- Carries a satellite antenna on top of a hollow turret on an underwater vehicle. The antenna is the highest heavy thing on board, and the vehicle stays upright by its low weight.
- Datum: the turret's flat top, z = 0, on the turret's axis.
- Turret: top about 99 mm across, with a 78.6 mm opening and four M4 threaded inserts on a 64 mm square.
- Antenna: round base 69.8 mm across and 8.2 mm high, under a 75 mm dome. Three M3 threads, 7 mm deep, on a 22 mm radius in the base, screwed from below. A central stem of 10 mm with a 9 mm plug passes down into the turret.
- Load: the 122 g antenna, and knocks.
- The turret is flooded, so there is no pressure difference. Fresh and sea water.
- 40 a year.

This ring is round and sits high up, so I turn it from 6061, at about a third of the weight of steel, and anodise it gold against sea water.

A 78 mm pilot, 2 mm deep, centres it in the turret's opening. The 104 mm flange is 3 mm thick and covers the turret's edge. The antenna drops into a 70 mm seat, 8 mm deep, which leaves 0.2 mm under the dome's overhang, so the antenna bears on its base and not on its rim.

The floor is 5 mm thick, counting the pilot, and has three 3.4 mm holes for the antenna's screws. A 20 mm hole lets stem and plug through. The boss round the seat is 76 mm across, close to the dome's own 75. A 3 mm blend joins it to the flange and ends just inside the heads of the four M4 screws, so they sit flat.

The model, in CadQuery:

```python
"""Turret rim."""

import math
import cadquery as cq

RIM_D, RIM_T, RIM_BOSS_D, RIM_H, RIM_BLEND = 104, 3, 76, 11, 3
RIM_SCREWS = [(x, y) for x in (-32, 32) for y in (-32, 32)]
RIM_PILOT_D, RIM_SEAT_D, RIM_FLOOR, RIM_HOLE_D = 78, 70, 3, 20
DOME_SCREW_R = 22
CLEAR = {3: 3.4, 4: 4.5}


def circle_of(radius, count, first):
    return [(radius * math.cos(a), radius * math.sin(a)) for a in (math.radians(first + 360 * k / count) for k in range(count))]


def stepped(start, *steps, edge=0.4, bore=False):
    """A turned contour as (radius, z), from steps (diameter, to z), with each outer corner chamfered."""
    way, points = 1 if bore else -1, []
    for k, (d, end) in enumerate(steps):
        for z, other, inward in ((start, k - 1, 1), (end, k + 1, -1)):
            last = not 0 <= other < len(steps)
            across = edge if last else min(edge, way * (steps[other][0] - d) / 2)
            points += [(d / 2 + way * across, z), (d / 2, z + inward * edge)][::inward] if across > 0 else [(d / 2, z)]
        start = end
    return points


RIM_OUT = stepped(-2, (RIM_PILOT_D, 0), (RIM_D, RIM_T), (RIM_BOSS_D, RIM_H), edge=0.5)
RIM_BORE = stepped(-2, (RIM_HOLE_D, RIM_FLOOR), (RIM_SEAT_D, RIM_H), bore=True)
DOME_SCREWS = circle_of(DOME_SCREW_R, 3, 0)

result = (
    cq.Workplane("XZ")
    .polyline(RIM_BORE[::-1] + RIM_OUT)
    .close()
    .revolve(360, (0, 0, 0), (0, 1, 0))
    .edges("%CIRCLE")
    .filter(lambda e: abs(e.radius() - RIM_BOSS_D / 2) + abs(e.Center().z - RIM_T) < 0.1)
    .fillet(RIM_BLEND)
    .copyWorkplane(cq.Workplane("XY", origin=(0, 0, RIM_T)))
    .pushPoints(RIM_SCREWS)
    .hole(CLEAR[4], RIM_T + 2)
    .copyWorkplane(cq.Workplane("XY", origin=(0, 0, RIM_FLOOR)))
    .pushPoints(DOME_SCREWS)
    .hole(CLEAR[3], RIM_FLOOR + 2)
)
```
